Rear side plate at the driven end of a small belt conveyor. Datum: the drive roller's axis, with u along the belt and v up; depth is counted outward from the bed's side.

- Bearing 12 x 24 x 6 at u 0, depth 0 to 6, with 0.4 mm of axial play. The 12 mm journal runs on outward to a pulley.
- Bearing load: about 400 N down and 150 N along the belt.
- Bed: two M5 screws at u 89 and 174, v 0.
- Motor bracket on the outer face: two M6 screws at u 30 and 55, v 0. It pulls up with 300 N at u 0 and tilts with 14 N m.
- Foot: one M5 screw from below at u 164; its top is at v -63.
- Edge strip on top, underside at v 22: M3 screws at u 43 and 123.
- A column wall's edge passes at depth 11, from u 119 to 124.
- 120 a year.

The wall at depth 11 limits the thickness, and the bearing needs 6.4 mm of it. A 10 mm plate leaves a 3.6 mm shoulder behind the bearing and clears the wall by 1 mm. Aluminium 6061 cuts cleanly at that thickness and is light.

The laser gives the outline: a bar 44 mm high, rounded about the roller, with a 30 mm leg down to the foot. Foot and bar in one piece save a joint. Only the bearing seat is milled, to 24.02 mm, so that the outer ring slides in. A 20 mm hole behind it passes the journal. The bearing presses on 24 x 6 = 144 mm², so 430 N makes 3 MPa.

M6 threads run through the full 10 mm for the motor bracket. The M5 and M3 threads are drilled into the plate's edges, in the middle of its thickness.

CAD program (build123d, mm):

```python
"""Drive plate. x is u and y is v; the bed's side lies at z = 10 and the outer face at z = 0, so depth is 10 - z."""

from build123d import *

SIDE_T = 5
DECK_Z = 93
ROLLER_Y = -344
ROLLER_Z = 161
RAIL_T, RAIL_H = 10, 44
DRIVE_PLATE_END = -140
SOLE_Y = (-180, 200)
SOLE_W = 30
LEG_DROP = ROLLER_Z - DECK_Z - SIDE_T
BED_SCREW_Y = (-255, -170)
ROLLER_BEARING = (12, 24, 6)
ROLLER_SEAT = ROLLER_BEARING[1] + 0.02
END_PLAY = 0.4  # at each bearing of the drive roller, for the bent bed's width
SPACER_HOLES = (30, 55)  # from the roller's axis
GUIDE_Y = (-277, 260)
GUIDE_SCREWS = (-24, 56)
PITCH = {2.5: 0.45, 3: 0.5, 4: 0.7, 5: 0.8, 6: 1, 8: 1.25, 10: 1.5, 12: 1.75}
CLEAR = {2.5: 2.9, 3: 3.4, 4: 4.5, 5: 5.5, 6: 6.6, 8: 9}
TAP_DRILL = {2.5: 2.05, 3: 2.5, 4: 3.3, 5: 4.2, 6: 5, 8: 6.8, 10: 8.5}
LEAD_IN = 0.5
POINT = 0.3  # height of a drill's point, in diameters
UP = (Align.CENTER, Align.CENTER, Align.MIN)
DOWN = (Align.CENTER, Align.CENTER, Align.MAX)
Y = Vector(0, 1, 0)
Z = Vector(0, 0, 1)


def place(origin, z=Z, x=None):
    return Location(Plane(origin, x_dir=x, z_dir=z))


def figure(corners, plane=Plane.XY):
    """A polygon; a third number rounds that corner."""
    with BuildSketch(plane) as sketch:
        Polygon(*[c[:2] for c in corners], align=None)
        for x, y, radius in [c for c in corners if len(c) == 3]:
            fillet(sketch.vertices().sort_by_distance((x, y, 0))[0], radius)
    return sketch.sketch


def through(d, points):
    with Locations(*points):
        Hole(d / 2)


def bore(d, depth):
    Cylinder(d / 2, depth, align=DOWN, mode=Mode.SUBTRACT)


def lead_in(d, size=LEAD_IN):
    Cone(d / 2, d / 2 + size, size, align=DOWN, mode=Mode.SUBTRACT)


def drilled(d, depth):
    bore(d, depth)
    with Locations((0, 0, -depth)):
        Cone(0, d / 2, POINT * d, align=DOWN, mode=Mode.SUBTRACT)


def tapped(size, depth):
    bore(size, depth)
    drilled(TAP_DRILL[size], depth + 2 * PITCH[size])


def leg_corners(at):
    return [(at - SOLE_W / 2, -RAIL_H / 2, 4), (at - SOLE_W / 2, -LEG_DROP), (at + SOLE_W / 2, -LEG_DROP), (at + SOLE_W / 2, -RAIL_H / 2, 4)]


def leg_thread(at):
    with Locations(place((at, -LEG_DROP, RAIL_T / 2), -Y)):
        tapped(5, 13)


def top_threads(places):
    with Locations(*[place((x, RAIL_H / 2, RAIL_T / 2), Y) for x in places]):
        tapped(3, 7.5)


def make_bearing_plate(end, inside):
    """A plate with the drive roller's bearing in the face at z = inside."""
    _, d, width = ROLLER_BEARING
    r, leg, length = RAIL_H / 2, SOLE_Y[0] - ROLLER_Y, end - ROLLER_Y
    with BuildPart() as plate:
        extrude(figure([(0, -r), *leg_corners(leg), (length, -r), (length, r), (0, r)]), RAIL_T)
        Cylinder(r, RAIL_T, align=UP)
        Hole(d / 2 - 2)
        with Locations(place((0, 0, inside), Z if inside else -Z)):
            bore(ROLLER_SEAT, width + END_PLAY)
            lead_in(ROLLER_SEAT, 0.3)
        leg_thread(leg)
    return plate.part


with BuildPart() as plate:
    add(make_bearing_plate(DRIVE_PLATE_END, RAIL_T))
    through(CLEAR[5], [(y - ROLLER_Y, 0) for y in BED_SCREW_Y])
    through(6, [(x, 0) for x in SPACER_HOLES])
    top_threads([GUIDE_Y[0] + y - ROLLER_Y for y in GUIDE_SCREWS])

result = plate.part
```
